- Closes one end of the overhead frame of a drum palletizer. A pusher runs on rails inside this frame, pulled by a chain.
- Neighbours: two side members, rectangular tubes 100 mm wide and 150 mm deep, their ends mitred at 45 degrees in plan. Their centre lines are 1,600 mm apart and their tops lie at one level. The frame's corners must close flush, above and below.
- The pusher's rails end on the inner face, 402 mm either side of the middle.
- A chain wheel or its shaft stands on the top face, 850 mm from one side member's centre line. It pulls horizontally into the frame with up to 10.8 kN.
- Dry hall, with some oil about.
- 24 a year.

The chain's pull bends the beam sideways, across its narrow width. The moment is 10,800 x 850 x 750 / 1,600 = 4.3 kN m. A 100 x 150 x 4 tube has about 64 cm³ that way, so it sees 67 MPa, and S235 is enough. A closed tube also resists the twist from a pull that acts above its top.

Taking the side members' outside size lets both ends be mitred at 45 degrees. The corners then close flush without caps, and the weld runs round the full section. The length is 1,600 mm on the centre line, 1,700 outside and 1,500 inside.

The tube is sawn from stock. It has no holes: rail and bearing seats are welded on, so one piece serves both ends of the frame.

The model, in FreeCAD:

```python
"""End beam. z runs along it from one side member's centre line to the other's, y points up, and the inner face is on +x."""

import math

import FreeCAD as App
import Part
from FreeCAD import Vector

BEAM = (100, 150, 4)
PORTAL_W = 1600


def rounded_bar(w, h, r, z, length):
    """A bar along z, centred on the z axis, with its long edges rounded."""
    bar = Part.makeBox(w, h, length, Vector(-w / 2, -h / 2, z))
    return bar.makeFillet(r, [e for e in bar.Edges if e.BoundBox.ZLength > length / 2])


def hollow(section, z, length):
    w, h, wall = section
    outer = rounded_bar(w, h, 2 * wall, z, length)
    inner = rounded_bar(w - 2 * wall, h - 2 * wall, wall, z, length)
    return outer.cut(inner)


section = BEAM
length = PORTAL_W
start = 45
end = -45

w, h, wall = section
spare = w
tube = hollow(section, -spare, length + 2 * spare)

# The mitred outline, seen along y and wider than the tube
slope_start = math.tan(math.radians(start))
slope_end = math.tan(math.radians(end))
outline = Part.makePolygon([
    Vector(-w, -h, -w * slope_start),
    Vector(w, -h, w * slope_start),
    Vector(w, -h, length + w * slope_end),
    Vector(-w, -h, length - w * slope_end),
    Vector(-w, -h, -w * slope_start),
])
mitred = Part.Face(outline).extrude(Vector(0, 2 * h, 0))

result = tube.common(mitred)
Part.show(result)
```
